- A deck gate is locked by an upright 20 mm round bolt, which drops into a hole in a 20 mm foot plate. Two of these parts sit on the bolt: one stops it falling through, the other stops it being pulled out.
- Heights are from the deck. The bolt slides in two 10 mm lugs with 20.5 mm holes. The lower lug's top is at 32 mm and the upper lug's underside at 1,045 mm.
- The lugs end in a 25 mm radius about the bolt. The gate's upright is 65 mm from the bolt's axis.
- The bolt weighs 2.6 kg and is lifted 22 mm by hand. It may be dropped or jerked.
- Outdoors.
- 120 a year.

This is a stop that sees 26 N at rest and a jerk from a hand, so a plain disc of mild steel S235 will do. It is cut from 10 mm plate in one pass.

The outside is 40 mm. Round the lug's 20.5 mm hole that leaves a bearing ring 9.75 mm wide, and the disc's edge stays 5 mm inside the end of the lug, so nothing sticks out to catch a sleeve.

The hole is 20.1 mm, which slides on the 20 mm bolt. Welding then fixes the disc at its height. That avoids a cross hole, which would weaken the bolt, and a set screw, which could shake loose. The disc is the same on both faces, so it can't be fitted upside down.

The model, in build123d:

```python
"""Drop bolt collar. Its underside is at z = 0: with the bolt down, that is 32 above the deck for the lower one and 1,013 for the upper."""

from build123d import *

WELD_GAP = 0.1  # the hole is dressed to the bolt at fit-up, and the weld is left out
GATE_LUG_T = 10
DROP_BOLT_D = 20
Z = (0, 0, 1)


def disc(diameter):
    with BuildSketch() as face:
        Circle(diameter / 2)
    return face.sketch


face = disc(2 * DROP_BOLT_D)
thickness = GATE_LUG_T
holes = [(DROP_BOLT_D + WELD_GAP, [(0, 0)])]
windows = ()

with BuildPart() as piece:
    with BuildSketch():
        add(face)
        for window in windows:
            add(window, mode=Mode.SUBTRACT)
        for diameter, centres in holes:
            with Locations(*centres):
                Circle(diameter / 2, mode=Mode.SUBTRACT)
    extrude(amount=thickness, dir=Z)

result = piece.part
```
